The inner end of a dial indicator's hairspring has to be fixed to the pointer's shaft by a small carrier. Measure up from a step on the shaft. Above the step is a ground seat, 0.71 mm across and 1 mm long; beyond it the shaft tapers thinner.

The spring is strip 0.05 mm thick and 0.5 mm high, with its lower edge to lie at height 0.2. The first turn's inner face has a 1.0 mm radius, the second turn's starts at 1.35 mm. The strip's end bends inward to 0.46 mm from the axis. The turning dial's back is at 1.4.

The fitter sets the spring's preload by turning the carrier on the shaft by hand, about two turns, and it must then hold 0.03 N mm. The strip must not slip down or out while he does so. 4,000 a year.

It has to grip yet still turn by hand, which calls for a split ring. The bore is 0.7 mm on the 0.71 mm seat, and a 0.4 mm slit through one side lets it spring open. The step sets its height.

The slit does a second job: the strip's bent end hooks into it, and a drop of shellac locks it there once the preload is set.

The upper 0.8 mm is 2 mm across, so the first turn lies round it. Below is a shoulder 2.5 mm across and 0.2 mm thick, whose top carries the strip at the height asked. It reaches 1.25 mm from the axis, 0.1 mm short of the second turn.

I turn it from brass C360 and slit it with a stock saw. The corner above the shoulder is plunged with a square tool, since a radius there would lift the strip.

The part in CadQuery (millimetres):

```python
"""Collet. Its top is z = 0, and the shaft's step, on which it rests, is at z = -1."""

import cadquery as cq

COLLET_D, COLLET_H, COLLET_BORE = 2, 1, 0.7  # split, so that it is pushed on and turned by hand
COLLET_SHOULDER_D = 2.5  # carries the hairspring's first turn and clears the second
SLIT_W, SLIT_DEPTH = 0.4, 0.8  # a stock saw's width, cut through the full height; the 0.8 is from the top down to the shoulder

shoulder = (
    cq.Workplane("XY", origin=(0, 0, -COLLET_H))
    .circle(COLLET_SHOULDER_D / 2)
    .extrude(COLLET_H - SLIT_DEPTH)
)

slit = cq.Workplane("XY", origin=(-COLLET_D, 0, -COLLET_H)).box(
    COLLET_D, SLIT_W, COLLET_H, centered=(False, True, False)
)

collet = (
    cq.Workplane("XY")
    .circle(COLLET_D / 2)
    .extrude(-COLLET_H)
    .union(shoulder)
    .faces(">Z")
    .workplane(origin=(0, 0, 0))
    .hole(COLLET_BORE)
    .cut(slit)
)

result = collet
```
